- The oil port on the piston side of a lift cylinder; a load-holding valve hangs on it.
- Datum: the cylinder's axis. The boss stands radially on a steel barrel of 150 outside, in a flat spot face 28.5 wide, 73.5 from the axis. It stays there for good.
- An oil way of 9 in the barrel lies on the boss's own axis.
- The valve, 2.5 kg, is held by a banjo bolt G3/8 with 11 mm of thread in the boss. A sealing washer of 24 outside lies between them.
- Pressure 100 bar. If this joint fails, a 7 t coil comes down.
- 12 a year.

Because a coil hangs on this joint, the boss is plain weldable steel, S355, with an oil-tight fillet all round its foot. It is turned from bar at 28, which drops into the spot face with 0.25 mm a side and so locates itself for welding.

The thread is 14 deep for the bolt's 11. The core drill needs another 4 mm of run-out, which the height of 22 holds. Beside the thread 5.7 mm of wall remain. The outer face is flat over 26, so the whole sealing washer bears on it. A through hole of 9 continues the barrel's oil way.

The model, in FreeCAD:

```python
"""Port boss. It is welded on the barrel; its G3/8 port takes the valve's banjo bolt.
z = 0 is its foot, 73.5 from the cylinder's axis; z points outward from that axis."""

import FreeCAD as App
import Part
from FreeCAD import Vector

G38_D, G38_PITCH, G38_DEPTH = 16.66, 1.337, 14  # ISO 228 G3/8
PITCH = {4: 0.7, 6: 1, 8: 1.25, 10: 1.5, 12: 1.75, 16: 2, 24: 3, G38_D: G38_PITCH}
CORE = {4: 3.3, 6: 5, 8: 6.8, 10: 8.5, 12: 10.2, 16: 14, 24: 21, G38_D: 15.25}  # core holes
OIL_WAY_D = 9
BOSS_D = 28
BOSS_H = 22


def drilled(d, depth):
    """A blind hole, from z = 0 down, with the drill's point."""
    hole = Part.makeCylinder(d / 2, depth, Vector(0, 0, -depth))
    point = Part.makeCone(0, d / 2, 0.3 * d, Vector(0, 0, -depth - 0.3 * d))
    return hole.fuse(point).removeSplitter()


def core_depth(d, depth):
    return depth + 3 * PITCH[d]


def blind_tap(d, depth):
    """A blind tapped hole, from z = 0 down, with the core drill's run-out and point."""
    core = drilled(CORE[d], core_depth(d, depth))
    thread = Part.makeCylinder(d / 2, depth, Vector(0, 0, -depth))
    return core.fuse(thread).removeSplitter()


def boss_blank():
    body = Part.makeCylinder(BOSS_D / 2, BOSS_H - 1)
    top = Part.makeCone(BOSS_D / 2, BOSS_D / 2 - 1, 1, Vector(0, 0, BOSS_H - 1))
    return body.fuse(top).removeSplitter()


blank, port = boss_blank(), blind_tap(G38_D, G38_DEPTH)
port.translate(Vector(0, 0, BOSS_H))
oil_way = Part.makeCylinder(OIL_WAY_D / 2, BOSS_H + 2, Vector(0, 0, -1))
boss = blank.cut(port).cut(oil_way).removeSplitter()

result = boss
Part.show(result)
```
